We need the bottom plate of a small classroom robot arm. It is screwed to a wooden bench and carries everything else.

Datum is the common middle of the two post patterns below, with x to the rear. Four M3 posts for an upper deck stand at x, y = ±38 mm, and four M3 posts for a circuit board at ±30.5 mm. All are screwed from below. The arm turns about a vertical axis at x = −29.5 mm and can point anywhere within 150° of straight forward. It tips the base with 0.65 N m in use and 1.5 N m if a motor stalls.

Stick-on rubber feet, 12 mm across and 5 mm high, go underneath. Leads leave at the rear and must be tied down. The base has to stay within 200 x 200 mm and be light. Dry rooms; 2,000 a year.

Tipping decides the outline. Three bench screws, one in a nose at x = −63.5 and two at the ends of diagonal legs at (62, ±62), stand far apart without a full 200 mm square of sheet. The plate measures 154.5 x 171 mm.

The worst case is an arm that reaches out sideways, so that one leg holds it down: 0.65 N m / 111 mm = 6 N. The leg is 31 mm wide and bends about 0.15 mm over the 34 mm from deck post to screw. In 3 mm sheet that would be 0.5 mm, and the arm's tip would show it, so I use 4.5 mm. A stall gives only 5 MPa, at the deck post's hole.

ABS sheet, routed, needs no mould for 2,000 a year. A laser would melt its edges and give off hydrogen cyanide. Each leg has two 10 x 2 mm slots for a cable tie. They need a 2 mm cutter, and are routed in the same set-up as the outline.

The model, in CadQuery:

```python
"""Lower plate."""

import cadquery as cq

M3_HOLE = 3.4
SIDES = (-1, 1)
PLATE_T = 4.5
PLATE_HALF = 43
PAD_AT, PAD_HALF, PAD_SIDE = 62, 23.5, 9.5  # octagons at the ends of the legs
LEG_ROOT, LEG_ANGLE = 21, 45
LOBE_X, LOBE_Y, LOBE_CHAMFER = 58.5, 53.5, 10.5
NOSE_X, NOSE_HALF, NOSE_HOLE = 69, 11, 63.5
TIE_SLOT_AT, TIE_SLOT_OFF, TIE_SLOT_L, TIE_SLOT_W = 71, 5.2, 10, 2
POST_AT = 38
BOARD_HOLE_AT = 30.5


def corners(at):
    return [(sx * at, sy * at) for sx in SIDES for sy in SIDES]


def both_halves(points):
    """An outline from its half on +y, which runs from -x to +x."""
    return [(x, -y) for x, y in points] + points[::-1]


near, far = PAD_AT - PAD_HALF, PAD_AT + PAD_HALF
neck = near + PLATE_HALF - LEG_ROOT
half = [(-NOSE_X, NOSE_HALF), (-LOBE_X, NOSE_HALF + NOSE_X - LOBE_X), (-LOBE_X, LOBE_Y - LOBE_CHAMFER), (LOBE_CHAMFER - LOBE_X, LOBE_Y),
        (-LEG_ROOT - LOBE_CHAMFER, LOBE_Y), (-LEG_ROOT, PLATE_HALF), (LEG_ROOT, PLATE_HALF), (near, neck),
        (near, PAD_AT + PAD_SIDE), (PAD_AT - PAD_SIDE, far), (PAD_AT + PAD_SIDE, far), (far, PAD_AT + PAD_SIDE),
        (far, PAD_AT - PAD_SIDE), (PAD_AT + PAD_SIDE, near), (neck, near), (PLATE_HALF, LEG_ROOT)]
plate = (
    cq.Workplane("XY")
    .polyline(both_halves(half)).close()
    .pushPoints([*corners(POST_AT), *corners(BOARD_HOLE_AT), (-NOSE_HOLE, 0), (PAD_AT, PAD_AT), (PAD_AT, -PAD_AT)])
    .circle(M3_HOLE / 2)
    .extrude(PLATE_T)
)

# for cable ties
tie_slots = (
    cq.Workplane("XY")
    .pushPoints([(TIE_SLOT_AT, s * TIE_SLOT_OFF) for s in SIDES])
    .slot2D(TIE_SLOT_L, TIE_SLOT_W)
    .extrude(PLATE_T)
)
for leg in SIDES:
    plate = plate.cut(tie_slots.rotate((0, 0, 0), (0, 0, 1), LEG_ANGLE * leg))

result = plate
```
